The front panel closes a gas cooker's body and carries its control rings. Positions are from the middle control stem's axis, and from the plane on which the rings seat.

- Five 8 mm stems pass through, in a row at 101.5 mm pitch.
- Each has a 54 mm ring with four 2 mm pegs on a 25.6 mm radius, at top, bottom and sides.
- The cooker's top, 636 mm wide, starts 50 mm above the axis.
- Side-wall tabs, 40 mm wide and centred 286 mm either side, have outer faces 49.4 mm above and 62.4 mm below. They reach to 6 mm behind the plane.
- Two gas-pipe brackets take vertical 3.5 mm screws from above and below, 152 mm either side and 12 mm behind.
- Above each stem's line, 21 mm behind, a driver must reach a clamp screw from above. The stems are lowered in there too.
- "Off" is marked above each control.
- A control is pushed with up to 20 N.
- 50,000 a year.

The panel is a shallow drawn pan in 0.6 mm DC01 steel, trimmed and pierced after drawing and powder coated once it is welded in. Its 20 mm flanges lap the side-wall tabs by 14 mm, which gives room for spot welds, and they carry the 4.2 mm bracket holes.

The rings need one flat seat, so the knob field is sunk as a plane, 526 mm wide at its foot and open at the top edge. The raised border round it stiffens the thin sheet. It slopes at 30° and is blended at 4 mm, so that the sheet draws without tearing.

Stem holes are 12 mm, which leaves 2 mm all round the stem. Peg holes are 2.7 mm. Five notches, 5 mm deep, in the upper flange let the stems down and a driver through to the clamp screws. A 4 mm off mark is coined 33 mm above each stem, clear of the ring's 27 mm radius.

The model, in FreeCAD:

```python
"""Front panel, drawn lying face up: y points to the cooker's top, z out of its front.

FRONT_Y, KNOB_Z, BODY_Z and SEAM_Z are places in the whole cooker, where y runs to the back and z up.
"""

from math import cos, radians, sin, tan

import FreeCAD as App
import Part
from FreeCAD import Vector

WIDTH = 636
BODY_Z = 692
SEAM_Z = 805
BODY_H = SEAM_Z - BODY_Z
PANEL_T = 0.6
BLEND = 4  # outer radius at the crest and foot of the border's slope
FRONT_Y, FRONT_RIM, FRONT_EDGE, FRONT_CORNERS = -234, 20, 3, (10, 6)
BORDER_H, BORDER_LEAN = 3.3, 2  # the border round the knob field stands out more at the bottom
FIELD_W, FIELD_DROP, FIELD_FLARE, FIELD_R, FIELD_SLOPE = 526, 38, 6, 50, 30
NOTCH_D = 12
TAPPING_CLEAR = 4.2
TAB_Y = 222
KNOB_PITCH, KNOB_Z = 101.5, 755
OFF_MARK_D, OFF_MARK_AT, OFF_MARK_DEEP = 4, 33, 0.15
KNOB_HOLE = 12
PEGS = 4
PEG_R = 25.6
PEG_HOLE = 2.7
TAP_Y = FRONT_Y + 17
CLAMP_PITCH = 22
INLET_Z = -15
PIPE_Y = TAP_Y - INLET_Z
BRACKET_X = 152
SIDES = (-1, 1)
KNOB_X = [i * KNOB_PITCH for i in range(-2, 3)]

X, Y, Z = Vector(1, 0, 0), Vector(0, 1, 0), Vector(0, 0, 1)


def slope(degrees):
    return tan(radians(degrees))


def sunk_field(inset):
    """The space over the knob field, with sloping walls and two round corners; it runs out past the top."""
    grow = inset * slope(FIELD_SLOPE / 2)
    radius = FIELD_R + grow
    centre = Vector(
        FIELD_W / 2 + grow - radius * slope(45 - FIELD_FLARE / 2),
        radius - FIELD_DROP - grow,
        -inset,
    )
    side = Vector(BODY_H * slope(FIELD_FLARE), BODY_H, 0)
    turn = 90 - FIELD_FLARE

    # section of the wall, from the axis of the right corner outwards
    reach = radius + FRONT_RIM / slope(FIELD_SLOPE)
    outline = [(0, 0), (radius, 0), (reach, FRONT_RIM), (0, FRONT_RIM), (0, 0)]
    section = Part.Face(Part.makePolygon([centre + Vector(0, -r, z) for r, z in outline]))

    bottom = section.extrude(Vector(-2 * centre.x, 0, 0))
    corner = section.revolve(centre, Z, turn)
    flank = section.rotated(centre, Z, turn).extrude(side)

    right = [centre, centre + side]
    left = [Vector(-p.x, p.y, p.z) for p in reversed(right)]
    core = Part.Face(Part.makePolygon(right + left + [centre])).extrude(Z * FRONT_RIM)

    parts = [bottom, corner, flank, corner.mirror(Vector(), X), flank.mirror(Vector(), X)]
    return core.multiFuse(parts).removeSplitter()


def field_edges(face):
    """The edges of a face that lie within the panel's outline."""
    return [
        e for e in face.Edges
        if abs(e.CenterOfMass.x) < WIDTH / 2 and abs(e.CenterOfMass.y) < BODY_H / 2
    ]


def front_form(inset):
    """The solid behind the front panel's face; the origin is on the knob field, at the middle knob."""
    middle = BODY_Z + BODY_H / 2 - KNOB_Z
    low, high = middle - BODY_H / 2 - 10, middle + BODY_H / 2 + 10
    border = BORDER_H - inset / cos(radians(BORDER_LEAN))

    profile = [
        (low, -FRONT_RIM),
        (high, -FRONT_RIM),
        (high, border - high * slope(BORDER_LEAN)),
        (low, border - low * slope(BORDER_LEAN)),
        (low, -FRONT_RIM),
    ]
    wire = Part.makePolygon([Vector(-WIDTH / 2 - 20, y, z) for y, z in profile])
    form = Part.Face(wire).extrude(X * (WIDTH + 40))
    form = form.cut(sunk_field(inset))

    crest = max(form.Faces, key=lambda f: f.CenterOfMass.z)
    form = form.makeFillet(BLEND - inset, field_edges(crest))
    floor = min(form.Faces, key=lambda f: abs(f.CenterOfMass.z + inset))
    form = form.makeFillet(BLEND + inset, field_edges(floor))

    outline = Part.makeBox(
        WIDTH - 2 * inset,
        BODY_H - 2 * inset,
        2 * FRONT_RIM,
        Vector(-WIDTH / 2 + inset, middle - BODY_H / 2 + inset, -FRONT_RIM),
    )
    for s, radius in zip(SIDES, FRONT_CORNERS):
        upright = [
            e for e in outline.Edges
            if abs(e.CenterOfMass.z) < 1 and s * (e.CenterOfMass.y - middle) > 0
        ]
        outline = outline.makeFillet(radius - inset, upright)
    form = form.common(outline)

    # upper edges of the rim's walls
    rim = [
        e
        for f in form.Faces if f.BoundBox.ZMin < -FRONT_RIM / 2
        for e in f.Edges if e.CenterOfMass.z > -1
    ]
    return form.makeFillet(FRONT_EDGE - inset, rim)


peg_angles = [radians(360 / PEGS * i) for i in range(PEGS)]
top = SEAM_Z - KNOB_Z

front = front_form(0).cut(front_form(PANEL_T))

holes = []
for x in KNOB_X:
    holes.append(Part.makeCylinder(KNOB_HOLE / 2, 2 * FRONT_RIM, Vector(x, 0, -FRONT_RIM)))
    for a in peg_angles:
        at = Vector(x + PEG_R * cos(a), PEG_R * sin(a), -FRONT_RIM)
        holes.append(Part.makeCylinder(PEG_HOLE / 2, 2 * FRONT_RIM, at))
    holes.append(Part.makeCylinder(OFF_MARK_D / 2, PANEL_T, Vector(x, OFF_MARK_AT, -OFF_MARK_DEEP)))

    # passes the stem, and a driver to the clamp screw
    at = Vector(x, top - 2 * PANEL_T, FRONT_Y - PIPE_Y + CLAMP_PITCH / 2)
    holes.append(Part.makeCylinder(NOTCH_D / 2, 4 * PANEL_T, at, Y))

for s in SIDES:
    at = Vector(s * BRACKET_X, -BODY_H, FRONT_Y + TAB_Y)
    holes.append(Part.makeCylinder(TAPPING_CLEAR / 2, 2 * BODY_H, at, Y))

result = front.cut(holes)
Part.show(result)
```
